Fixed part of a drone's outrunner motor. Heights are from the top of the arm it stands on, at the rotor axis.

- The arm is 10 mm wide. Two M3 screws come up through it, 19 mm apart along the arm, and reach 4 mm. Other mounts use a pair 16 mm apart across it. An 8.4 mm opening in the arm's top, at the rotor axis, clears the clip and the shaft's end, which reaches 2.2 mm below the arm's top.
- Two 684 bearings (4 x 9 x 4 mm) carry the shaft, at heights 0.2 to 4.2 and 15.5 to 19.5 mm. A clip and shim push up on the lower one's inner ring.
- The stator has an 11.06 mm bore and is bonded on from 7.5 to 18.5 mm. Its winding hangs down to 5.5 mm.
- The turning ring is 29 mm across and starts at 5.5 mm.
- The winding's leads, a bundle 4.8 mm wide, leave at 225 degrees from the arm's outward direction.
- Lift is 13 N, torque 0.25 N m at most. The windings need cooling air.
- 2,400 a year.

Both bearings must share an axis with the stator, so one piece carries all three. I turn it from 6061-T6 bar, then mill the lead slot and holes. It is anodised black with the bearing seats masked.

The column is 11 mm across. Its seats are 8.984 to 8.993 mm, a light press on the 9 mm rings, and retaining compound keeps hold when the base is hot. Between them the bore narrows to 7.8 mm. The lower bearing stops against that shoulder, so the lift goes into metal and not into the compound.

A 12.4 mm step stops the stator at 7.5 mm. The flange is 29 mm across, like the turning ring, and 4.5 mm thick, which leaves 1 mm under ring and winding and keeps the screw tips inside. Three 4.5 mm vents lie on the diagonals, mostly clear of the arm. The fourth diagonal has the 5.5 mm lead slot.

CAD program (CadQuery, mm):

```python
"""Motor base."""

import cadquery as cq

MOUNT_PITCH, CROSS_PITCH = 19, 16  # the M3 pairs of 28 mm class outrunners
MOTOR_D = 29
BASE_H, BASE_CHAMFER = 4.5, 2
VENT_R, VENT_D = 9.4, 4.5
LEAD_ANGLE = 225
LEAD_SLOT = 5.5
BEARING_D = 9
BEARING_W = 4
BEARING_SEAT = BEARING_D - 0.01
COLUMN_D, COLUMN_BORE, COLUMN_H, SHOULDER_D = 11, 7.8, 19.5, 12.4
BEARING_ZS = (0.2, COLUMN_H - BEARING_W)  # the clip stands out under the base, to go on from the side
STATOR_Z = 7.5


def half_section(points):
    """The half section (r, z) of a turned piece."""
    return cq.Workplane("XZ").polyline(points).close()


rim, seat, column = MOTOR_D / 2, BEARING_SEAT / 2, COLUMN_D / 2
lower, upper = BEARING_ZS[0] + BEARING_W, BEARING_ZS[1]
section = half_section([
    (seat + 0.3, 0), (rim - BASE_CHAMFER, 0), (rim, BASE_CHAMFER), (rim, BASE_H), (SHOULDER_D / 2, BASE_H), (SHOULDER_D / 2, STATOR_Z),
    (column, STATOR_Z), (column, COLUMN_H - 0.3), (column - 0.3, COLUMN_H), (seat + 0.3, COLUMN_H), (seat, COLUMN_H - 0.3), (seat, upper),
    (COLUMN_BORE / 2, upper), (COLUMN_BORE / 2, lower), (seat, lower), (seat, 0.3)])

mounts = (
    cq.Workplane("XY")
    .pushPoints([(-MOUNT_PITCH / 2, 0), (MOUNT_PITCH / 2, 0), (0, -CROSS_PITCH / 2), (0, CROSS_PITCH / 2)])
    .circle(3 / 2)
    .extrude(BASE_H)
)
vents = cq.Workplane("XY").polarArray(VENT_R, LEAD_ANGLE, 360, 4).circle(VENT_D / 2).extrude(BASE_H)
lead = (
    cq.Workplane("XY")
    .polarArray(VENT_R + LEAD_SLOT, LEAD_ANGLE, 360, 1)
    .slot2D(3 * LEAD_SLOT, LEAD_SLOT)
    .extrude(BASE_H)
)

result = section.revolve(360, (0, 0, 0), (0, 1, 0)).cut(mounts).cut(vents).cut(lead)
```
